Give the robot's nose a removable lid, so that its battery and electronics can be lifted out. The battery is 264 × 360.

Datum: the middle of the joint with the fixed deck, y forward along the flat, sloping nose. The hull below is 380 wide up to y = 402, then narrows evenly to 180 at y = 473, where it ends. Leave half a millimetre or more at the joint. A frame under the lid leaves an opening 324 wide and has M6 threads at (±60, 12), (±174, 32), (±174, 145), (±174, 370) and (±60, 457). Lifting threads, M10, lie at (±174, 257) and must stay reachable.

A standard 22 mm panel button goes at (-144, 101). A foam seal lies underneath, with hard spacers at the screws.

Somebody will kneel on it: 800 N in the middle. One person must lift it off. Outdoors, 50 a year.

The nose is flat, so the lid can be a flat plate. I cut it from 4 mm S235, with outline and holes in one laser operation and no bends or tooling.

Thickness follows from the kneeling load. Across the 324 opening, 800 N in the middle bends the plate by about 0.014 × 800 × 324² / 1,210,000 = 1 mm, without any ribs. The plate weighs about 5.4 kg, which one person can lift.

Its edge follows the hull, including the cut front corners, and stops 0.7 short of the joint line. Ten 7 mm holes take the M6 screws. Two holes of 11 give access to the lifting threads, and a screw in each closes it and clamps the long side too. That keeps the pitch along the sides near 113 mm, so the seal stays pressed between screws. A 22.3 hole takes the panel button.

CAD program (FreeCAD, mm):

```python
"""Hatch: the removable lid over battery and electronics."""

import math
import FreeCAD as App
import Part
from FreeCAD import Vector

CLEARANCE = {3: 3.4, 4: 4.5, 5: 5.5, 6: 6.6, 8: 9, 10: 11, 12: 13.5, 16: 18}  # ISO 273, medium; for M16, not used here, that is 17.5
HULL_W = 380
HULL_L = 970
WALL = 4
FORE_CREASE, FORE_FALL = 500, 6
NOSE_W, CHEEK_ANGLE = 180, 35
SEAM = 1  # between deck and hatch, in the fore crease
FRAME_W = 24
SCREW_INSET = WALL + FRAME_W / 2
SCREW_X = HULL_W / 2 - SCREW_INSET
HATCH_LIFTS = [(s * SCREW_X, 756) for s in (-1, 1)]  # sockets for DIN 580 M10 eye bolts
HATCH_SCREWS = [(s * x, y) for s in (-1, 1) for x, y in [(60, FORE_CREASE + FRAME_W / 2), *((SCREW_X, y) for y in (532, 644, 868)), (60, HULL_L - SCREW_INSET)]]
STOP_AT = (-144, 600)


def sin(degrees):
    return math.sin(math.radians(degrees))


def cos(degrees):
    return math.cos(math.radians(degrees))


def tan(degrees):
    return math.tan(math.radians(degrees))


def outline(points):
    return Part.Face(Part.makePolygon([Vector(x, y, 0) for x, y in points + points[:1]]))


def bore(shape, d, start, end, at):
    return shape.cut([Part.makeCylinder(d / 2, end - start, Vector(x, y, start)) for x, y in at])


CHEEK_L = (HULL_W - NOSE_W) / 2 / cos(CHEEK_ANGLE)
CHEEK_Y = HULL_L - CHEEK_L * sin(CHEEK_ANGLE)


def on_hatch(x, y):
    """A place on the sloping nose as the hatch's own x and y."""
    return x, (y - FORE_CREASE) / cos(FORE_FALL)


HATCH_HOLES = [on_hatch(*at) for at in HATCH_SCREWS]
HATCH_LIFT_HOLES = [on_hatch(*at) for at in HATCH_LIFTS]


def hatch_layer(thick, gap, hole_d, lift_d):
    """A flat sheet in the nose's outline, with its screw and lifting holes. z = 0 is the sheet's top."""
    start = thick * tan(FORE_FALL / 2) + gap
    right = [(HULL_W / 2, start), on_hatch(HULL_W / 2, CHEEK_Y), on_hatch(NOSE_W / 2, HULL_L)]
    plan = outline(right + [(-x, y) for x, y in right[::-1]])
    layer = plan.extrude(Vector(0, 0, -thick))
    layer = bore(layer, hole_d, -thick, 0, HATCH_HOLES)
    return bore(layer, lift_d, -thick, 0, HATCH_LIFT_HOLES)


hatch = hatch_layer(WALL, SEAM / 2, 7, CLEARANCE[10])
hatch = bore(hatch, 22.3, -WALL, 0, [on_hatch(*STOP_AT)])  # IEC 60947-5-1 panel hole

result = hatch
Part.show(result)
```
